- A robot's rear deck has a slot open to the front, so that it can be drawn back off a fixed mast. This part closes the slot ahead of the mast when the deck is on.
- Datum: the mast's centre line and front face. The slot is 164 mm wide, and the deck's front edge lies 69 mm ahead of the face.
- The steel mast is 160 mm wide. Its front is 106 mm wide at deck height, with 45 degree bevels to the sides.
- The deck is 2 mm sheet and falls 7 degrees to the rear. Along a crease 7 mm to the right of the centre line it turns down a further 12 degrees to the right.
- The deck must still lift and draw back without touching this part.
- Spray and falling grit; no one stands on it. 60 a year.

If the piece belonged to the deck, it would trap the mast again. So it is welded to the mast and stays there while the deck leaves.

It is 2 mm S235, the same gauge as the deck, laser-cut and folded once along the deck's crease. Its top then continues both surfaces without a step.

The tongue is 160.6 mm wide, which leaves 1.7 mm to the slot on each side. That is enough for the deck to pass and small enough to keep most grit out. At the rear it follows the mast's front and both bevels. Its rear corners therefore reach further back than its middle, by about 25 mm on the right and 27 mm on the left. Along the front and both bevels it lies closely enough to be welded. At the left bevel an edge that mirrored the right one would stand 1.8 to 2.4 mm off the mast, too wide a gap for a sound seam in 2 mm sheet. That edge is therefore set 1.5 mm nearer to the mast, which leaves 0.3 to 0.9 mm.

The blank is small, so it is tumbled to break its edges.

The part in CadQuery (millimetres):

```python
"""Deck tongue. Welded to the mast, it fills the rear deck's slot ahead of it.

The origin is the robot's: the mast's centre line lies at x = -130 and its front face at y = 100, with +y to the rear and +x to the left.
"""

import math
import cadquery as cq

HULL_HALF = 275
HULL_REAR = 550
HULL_TOP = 415
SKIM = 0.4  # ground off the hull's rim and lids, on which the mast stands
RIM_T = 25 - SKIM
RIM_TOP = HULL_TOP + RIM_T
MOTOR_LID_TOP = RIM_TOP + 20 - SKIM
SKIN, SKIN_R, CROWN_HALF, SHOULDER_DROP = 2, 2, 137, 29
CREST, TAIL = (30, 627), (HULL_REAR + 1, 562)
DECK_GAP = 1
MAST_X, MAST_T, MAST_HALF, MAST_FRONT, MAST_SEAM, MAST_TOP = -130, 3, 77, 103, 182, 1249
MAST_FACE = (57, 29)  # half the front, at the foot and at the top
FOOT_T = 8
MAST_FOOT = MOTOR_LID_TOP + FOOT_T
LEFT_NEARER = 1.5  # the left bevel's edge is set so much nearer to the mast than the right one's mirror image, to be welded


def deck_z(x, y):
    """The rear deck's underside."""
    return CREST[1] + (TAIL[1] - CREST[1]) * (y - CREST[0]) / (TAIL[0] - CREST[0]) - SHOULDER_DROP * max(abs(x) - CROWN_HALF, 0) / (HULL_HALF - CROWN_HALF)


def deck_normal(x, y):
    at = cq.Vector(x, y, deck_z(x, y))
    across = cq.Vector(x + 1, y, deck_z(x + 1, y)) - at
    along = cq.Vector(x, y + 1, deck_z(x, y + 1)) - at
    return across.cross(along).normalized()


def plumbed(points, plane):
    """Points of the plan, dropped on a sloping plane, in that plane's coordinates."""
    local = []
    for x, y in points:
        z = (plane.origin - cq.Vector(x, y, 0)).dot(plane.zDir) / plane.zDir.z
        p = plane.toLocalCoords(cq.Vector(x, y, z))
        local.append((p.x, p.y))
    return local


def mast_plan(z, grow=0):
    """The ends of the mast's bevel, from its middle."""
    face = MAST_FACE[0] + (MAST_FACE[1] - MAST_FACE[0]) * (z - MAST_FOOT) / (MAST_TOP - MAST_FOOT)
    mitre = grow * math.tan(math.pi / 8)
    return (MAST_HALF + grow, MAST_FRONT + MAST_HALF - face - mitre), (face + mitre, MAST_FRONT - grow)


# The crown and the shoulder meet in a bend along the crease
start = CREST[0] + DECK_GAP
length = MAST_SEAM - start
corner = cq.Vector(-CROWN_HALF, start, deck_z(CROWN_HALF, start))
crown_normal, shoulder_normal = deck_normal(0, start), deck_normal(-200, start)
along = shoulder_normal.cross(crown_normal).normalized()
angle = shoulder_normal.getAngle(crown_normal)
setback = SKIN_R * math.tan(angle / 2)

section = cq.Plane(origin=corner, xDir=(-1, 0, 0), normal=along)
crown = (
    cq.Workplane(section)
    .polyline([(-2 * CROWN_HALF, 0), (-setback, 0), (-setback, SKIN), (-2 * CROWN_HALF, SKIN)])
    .close()
    .extrude(length)
)

# The shoulder's front edge is not square to the crease
facet = cq.Plane(origin=corner, xDir=(HULL_HALF - CROWN_HALF, 0, SHOULDER_DROP), normal=shoulder_normal)
lean, rise = along.dot(facet.xDir), along.dot(facet.yDir)
inner, outer = -setback / rise, CROWN_HALF - HULL_HALF
shoulder = (
    cq.Workplane(facet)
    .polyline([(inner, 0), (inner + length * lean, length * rise), (outer + length * lean, length * rise), (outer, 0)])
    .close()
    .extrude(SKIN)
)


def bend_point(radius, turn):
    return -setback + radius * math.sin(turn), radius * math.cos(turn) - SKIN_R


bend_start = inner * lean
bend = (
    cq.Workplane(section)
    .workplane(offset=bend_start)
    .moveTo(*bend_point(SKIN_R, 0))
    .lineTo(*bend_point(SKIN_R + SKIN, 0))
    .threePointArc(bend_point(SKIN_R + SKIN, angle / 2), bend_point(SKIN_R + SKIN, angle))
    .lineTo(*bend_point(SKIN_R, angle))
    .threePointArc(bend_point(SKIN_R, angle / 2), bend_point(SKIN_R, 0))
    .close()
    .extrude(length - bend_start)
)

# The slot's outline, cut square to the crease
(side, rear), (face, front) = mast_plan(deck_z(HULL_HALF, MAST_FRONT), MAST_T + 0.3)
shift = LEFT_NEARER * math.sqrt(2)  # along x or y, for a 45 degree edge
edge = [(side, 0), (side, rear + shift), (face - shift, front), (-face, front), (-side, rear), (-side, 0)]
crease = cq.Plane(origin=corner, xDir=along, normal=crown_normal + shoulder_normal)
mast_cut = (
    cq.Workplane(crease)
    .polyline(plumbed([(MAST_X + x, y) for x, y in edge], crease))
    .close()
    .extrude(30, both=True)
)

result = crown.union(bend).union(shoulder).intersect(mast_cut)
```
